Eight of these per aircraft, 2,000 a year: the side plates of the landing legs, two to a leg. Datum: rotor axis x = 0, arm axis z = 0.

The plate lies against the flat side of the motor's mount, which spans z 0.2 to 9 and has M3 threads at (−19, 4) and (0, 4). At the foot it is screwed by M3 to the end of a 6 mm cross post at (10, −60.5). The post carries 13 mm rubber rings that must touch the ground first, at z −67. The two plates of a leg are 28 mm apart.

A 3 g landing pushes 18 N up through each leg. Someone may also push the foot sideways, across the plates, with 20 N. It lands on gravel and stubble.

The sideways push bends the plates across their thin direction, and that case governs. The two plates and the cross post act as a frame, so each plate sees 10 N over about 61 mm and bends in an S. Just above the foot that gives about 270 N·mm on a section 10 mm wide and 2 mm thick, roughly 40 MPa. Phenolic laminate stands about 100 MPa, is light, and can be routed flat without a tool of its own.

The outline is the triangle through the three screws, grown by 4.5 mm, so every 3.2 mm hole has the same edge round it. At the foot this edge ends 2 mm above the rubber, which therefore lands first. A three-cornered window takes out the middle and leaves two struts that run from the mount's screws to the foot. The plate is flat and plain, so it fits either side of any leg.

CAD program (CadQuery, mm):

```python
"""Leg cheek, drawn flat: x along the arm from the rotor's axis, y up from the arm's axis, z through the thickness."""

import cadquery as cq

M3_CLOSE = 3.2  # close clearance for M3
PLATE = 2
LOWER_Z = 53  # the aircraft frame's underside, above the ground
DECK_Z = LOWER_Z + PLATE
ARM_Z = DECK_Z + 12
CHEEK_SCREWS_X, CHEEK_SCREW_Z, CHEEK_EDGE = (-19, 0), 4, 4.5
FOOT_X = 10
FOOT_D = 13
FOOT_Z = FOOT_D / 2 - ARM_Z
CHEEK_WINDOW = [(-13, -4, 2), (1, -4, 2), (5.5, -43, 1.6)]
CHEEK_HOLES = [(x, CHEEK_SCREW_Z) for x in CHEEK_SCREWS_X] + [(FOOT_X, FOOT_Z)]


def rounded(corners, height):
    """A prism on a polygon of (x, y, radius) corners."""
    shape = cq.Workplane("XY").polyline([c[:2] for c in corners]).close().extrude(height)
    for x, y, radius in corners:
        if radius:
            corner = cq.selectors.NearestToPointSelector((x, y, height / 2))
            shape = shape.edges("|Z").edges(corner).fillet(radius)
    return shape


cheek = (
    cq.Workplane("XY")
    .polyline(CHEEK_HOLES[::-1])
    .close()
    .offset2D(CHEEK_EDGE)
    .extrude(PLATE)
    .cut(rounded(CHEEK_WINDOW, PLATE))
    .faces(">Z")
    .workplane(origin=(0, 0, 0))
    .pushPoints(CHEEK_HOLES)
    .hole(M3_CLOSE)
)

result = cheek
```
